Design the screw that a gas regulator's knob turns to load its setting spring.

- Datum is the underside of a brass bush, 11 mm long, threaded M12 x 1.25. The screw enters from below and must not come out upwards.
- At zero setting it presses a brass button, in a socket of 3.175 mm radius whose floor is 14.55 mm below datum. From there it goes 7.5 mm down, against 1,224 N, and 1.25 mm up to a stop.
- A 16 mm bore runs from 1 to 11.7 mm below datum. A 13 x 1.5 mm O-ring on the screw must seal in it throughout the travel.
- The knob's hub is 11.5 mm high, with a 7.55 mm square hole. At zero setting it stands 18.5 mm above datum. An M6 lock nut, 7 mm high, clamps it over a 1.6 mm washer.
- Setting torque at most 2 N m; 5 N m against the stops. The setting must hold when released.
- Outside the gas, greased; -20 to +65 °C.
- 3,000 a year.

The screw is turned from 303 stainless, which doesn't gall in the brass bush, and its square is milled.

At 1,224 N and a friction of 0.15 the thread takes about 1.4 N m and the ball end 0.4. That leaves 0.2 N m for the O-ring's drag, to be tested. The thread's lead angle is 2 degrees against a friction angle near 10, so the spring can't turn it back.

Below the thread is a 15.9 mm collar. It meets the bush as the upper stop and keeps the screw captive. It also carries the O-ring in a 13.6 mm groove, which squeezes the 1.5 mm cord to 1.2. With the groove in the middle of the 4.2 mm collar, the ring stays in its bore over the whole 8.75 mm of travel.

The square is 7.5 mm with its corners turned to 10.4, so it passes up through the bush's thread. At 5 N m its shear stress is 5,000 / (0.208 x 7.5³) = 57 MPa. It is 11 mm long, 0.5 less than the hub, so the nut clamps the knob and not the square.

The part in build123d (millimetres):

```python
"""Adjusting screw, upright. Its z = 0 is the top of the collar, 1.25 mm below the bush's underside at zero setting.

LAND_Z, RING_Z and the heights summed from them, up to SCREW_Z, count from the regulator's underside instead.
"""

from build123d import *

EDGE = 0.4
LAND_Z = 51
FOIL = 0.15
PLATE_FLOOR = 2.5
SHIM_H = 1
RANGE_L = 42.5
BUTTON_H = 2.5
DIMPLE_H = 0.7
PLATE_Z = LAND_Z + FOIL
RANGE_Z = PLATE_Z + PLATE_FLOOR
SHIM_Z = RANGE_Z + RANGE_L
BUTTON_Z = SHIM_Z + SHIM_H
RING_Z = 38
RING_H = 46.5
BONNET_H = 36
BONNET_Z = RING_Z + RING_H
BUSH_L = 7
BUSH_HEAD = 4
FINE_RELIEF = 2
SCREW_D, SCREW_PITCH, TURNS, IDLE_TURNS = 12, 1.25, 6, 1  # M12 x 1.25; the idle turn frees the spring for certain
STOP_D = 15.9
STOP_H = 4.2
TIP_R = 3.175
STEM_GROOVE = 13.6
STEM_GROOVE_W = 2
DRIVE_AF, DRIVE_D, DRIVE_H, STUD_D, STUD_PITCH, STUD_L = 7.5, 10.4, 11, 6, 1, 10.5  # a square that passes through the bush
TRAVEL, IDLE = TURNS * SCREW_PITCH, IDLE_TURNS * SCREW_PITCH
BUSH_Z = BONNET_Z + BONNET_H
SCREW_Z = BUSH_Z - BUSH_L - IDLE
SCREW_L = IDLE + BUSH_L + BUSH_HEAD + TRAVEL
TIP_Z = BUTTON_Z + BUTTON_H - DIMPLE_H + TIP_R - SCREW_Z  # centre of the ball end
UP = (Align.CENTER, Align.CENTER, Align.MIN)


def rod(d, z0, z1, mode=Mode.ADD):
    """A round step on the axis."""
    with Locations((0, 0, z0)):
        Cylinder(d / 2, z1 - z0, align=UP, mode=mode)


def flats(af, z0, z1, start, count=2):
    """Evenly spaced flats, each af / 2 from the axis."""
    with Locations((0, 0, z0)), PolarLocations(af / 2, count, start):
        Box(af, 2 * af, z1 - z0, align=(Align.MIN, Align.CENTER, Align.MIN), mode=Mode.SUBTRACT)


def taper(d0, d1, z0, z1, mode=Mode.SUBTRACT):
    with Locations((0, 0, z0)):
        Cone(d0 / 2, d1 / 2, z1 - z0, align=UP, mode=mode)


def rims(builder, *places):
    """The round edges at each (diameter, z)."""
    rounds = builder.edges().filter_by(GeomType.CIRCLE)
    return [e for e in rounds for d, z in places if abs(2 * e.radius - d) < 1e-3 and abs(e.arc_center.Z - z) < 1e-3]


stud_z, land = SCREW_L + DRIVE_H, (STOP_H - STEM_GROOVE_W) / 2
with BuildPart() as screw:
    with Locations((0, 0, TIP_Z)):
        Sphere(TIP_R, arc_size2=0, align=(Align.CENTER, Align.CENTER, Align.MAX))
    rod(2 * TIP_R, TIP_Z, -STOP_H)
    rod(STOP_D, -STOP_H, land - STOP_H)
    rod(STEM_GROOVE, land - STOP_H, -land)
    rod(STOP_D, -land, 0)
    rod(SCREW_D - 1.5 * SCREW_PITCH, 0, FINE_RELIEF)
    rod(SCREW_D, FINE_RELIEF, SCREW_L - EDGE)
    taper(SCREW_D, DRIVE_D, SCREW_L - EDGE, SCREW_L, Mode.ADD)
    rod(DRIVE_D, SCREW_L, stud_z)
    rod(STUD_D, stud_z, stud_z + STUD_L)
    chamfer(rims(screw, (STUD_D, stud_z + STUD_L)), 0.7 * STUD_PITCH)
    chamfer(rims(screw, (STOP_D, -STOP_H), (STOP_D, 0)), EDGE / 2)
    flats(DRIVE_AF, SCREW_L, stud_z, 0, 4)

result = screw.part
```
